Air leaves our robot vacuum's dust bin through a window in an upright wall and must reach the fan's eye from below. We need the duct between them, 200,000 a year.

The datum is the fan's axis and the top of the chassis floor. The wall's face is 36 mm ahead of the axis. Its window is 54.8 wide, centred on the axis, and 1.7 to 9.9 high. The fan's underside is at 13.0, with an eye 30 mm across. The floor is sunk to −1.2 for you. A 2.2 mm foam gasket seals each joint, squeezed by about a third.

Three screw posts, tops at 9.9, stand at (−33, 22), (39, 22) and (35, −31), sideways and forward. Their 2.9 mm screws, with 9 mm washers under the heads, also hold the fan. Its ears, from 13.0 to 14.6, float between silicone mounts with 5.4 mm bores and flanges 1.6 thick and 11 across, and the screws must not crush these. Suction is 2,000 Pa.

The space is low and wide, so the duct is a flat box: 58 mm wide, 12.7 mm high and round at the back, concentric with the fan. It is ABS, injection moulded, with a slide drawn out of the front to form the passage. The passage is about 55 × 9.7 mm, larger than the window, so it doesn't throttle the air.

The front flange stops 1.4 mm short of the wall and the top 1.5 mm below the fan, which squeezes both gaskets by a third. The hole in the top is 32 mm across, slightly larger than the fan's eye.

Three ears rest on the chassis posts. On each stands a sleeve of 5.4 mm, which passes through the silicone mounts. The screw clamps this sleeve and pinches the mounts by only 0.1 mm each, so the fan stays free to float.

The 1.4 mm floor is the weakest wall. Suction gives 0.002 × 54.8²/8 = 0.75 N mm per millimetre, or 2.3 MPa.

CAD program (CadQuery, mm):

```python
"""Inlet duct. A flat box from the window in the bin well to the fan's eye, with a gasket at each.

Drawn in the robot's coordinates, with +x to its right, +y forward and +z up:
the fan's axis is at x = 3, y = -125, and the top of the chassis floor at z = 27.
"""

import math
import cadquery as cq

THIN = 1.6
DRAFT = 0.6
THIN_COVE = 0.8
CLEAR = 3.4
FAN_AT = (3, -125)
SCROLL_Z = (40, 55)
INLET_D = 30
FAN_EARS = [(-30, -103), (42, -103), (38, -156)]
MOUNT_D, MOUNT_T = (5.4, 7.8, 11), 1.6  # the fan floats between silicone mounts: bore, neck and flange, and the flange's thickness
MOUNT_TOP = SCROLL_Z[0] + THIN + MOUNT_T - 0.1
INLET_R = 29
INLET_Y = -90.4
INLET_Z = (25.8, 38.5)


def level(z):
    return cq.Workplane("XY", origin=(0, 0, z))


def slot(a, b, width):
    """A slot at the underside of the ears, from a to b."""
    angle = math.degrees(math.atan2(b[1] - a[1], b[0] - a[0]))
    return (
        level(INLET_Z[1] - THIN)
        .center((a[0] + b[0]) / 2, (a[1] + b[1]) / 2)
        .slot2D(math.dist(a, b) + width, width, angle)
    )


def inlet_duct_blank():
    (x, y), r = FAN_AT, INLET_R
    foot, top = INLET_Z
    part = (
        level(top)
        .moveTo(x + r, INLET_Y)
        .lineTo(x - r, INLET_Y)
        .lineTo(x - r, y)
        .threePointArc((x, y - r), (x + r, y))
        .close()
        .extrude(foot - top, taper=DRAFT)
    )
    flange = level(top).center(x, INLET_Y - 0.9).rect(2 * (r + 2.2), 1.8).extrude(foot - top, taper=DRAFT)
    part = part.union(flange)
    for ear in FAN_EARS:
        part = part.union(slot(FAN_AT, ear, MOUNT_D[2]).extrude(THIN))

    # the screws clamp these posts, not the mounts
    posts = level(top).pushPoints(FAN_EARS).circle(MOUNT_D[0] / 2).extrude(MOUNT_TOP - top, taper=DRAFT)
    eye = level(top - 2.8).center(x, y).circle((INLET_D + 2) / 2).extrude(2.8)
    screws = (
        level(top - THIN)
        .pushPoints(FAN_EARS)
        .circle((CLEAR - 0.2) / 2)
        .extrude(MOUNT_TOP - top + THIN, taper=DRAFT)
    )
    return part.union(posts).cut(eye).cut(screws)


def inlet_duct_room():
    (x, y), half = FAN_AT, INLET_R - THIN

    # the side walls run tangent from the round end to a 1 mm radius beyond each side of the mouth
    r = half - 0.4
    dx, dy = half - 1, INLET_Y + 3 - y
    lean = math.atan2(dy, dx) - math.acos((r - 1) / math.hypot(dx, dy))
    near = (r * math.cos(lean), r * math.sin(lean))
    far = (dx + math.cos(lean), dy + math.sin(lean))
    plan = (
        cq.Workplane("XY", origin=(x, y, 20))
        .moveTo(*far)
        .lineTo(-far[0], far[1])
        .lineTo(-near[0], near[1])
        .threePointArc((0, -r), near)
        .close()
        .extrude(25)
    )

    # floor and roof close in by half a degree away from the mouth
    mouth, end = INLET_Y + 1, y - INLET_R
    low, high = INLET_Z[0] + 1.4, INLET_Z[1] - THIN
    rise = (mouth - end) * math.tan(math.radians(0.5))
    room = (
        cq.Workplane("YZ")
        .polyline([(mouth, low), (mouth, high), (end, high - rise), (end, low + rise)])
        .close()
        .extrude(50, both=True)
        .intersect(plan)
    )
    return room.edges("not (|Z or >Y)").fillet(THIN_COVE)


result = inlet_duct_blank().cut(inlet_duct_room())
```
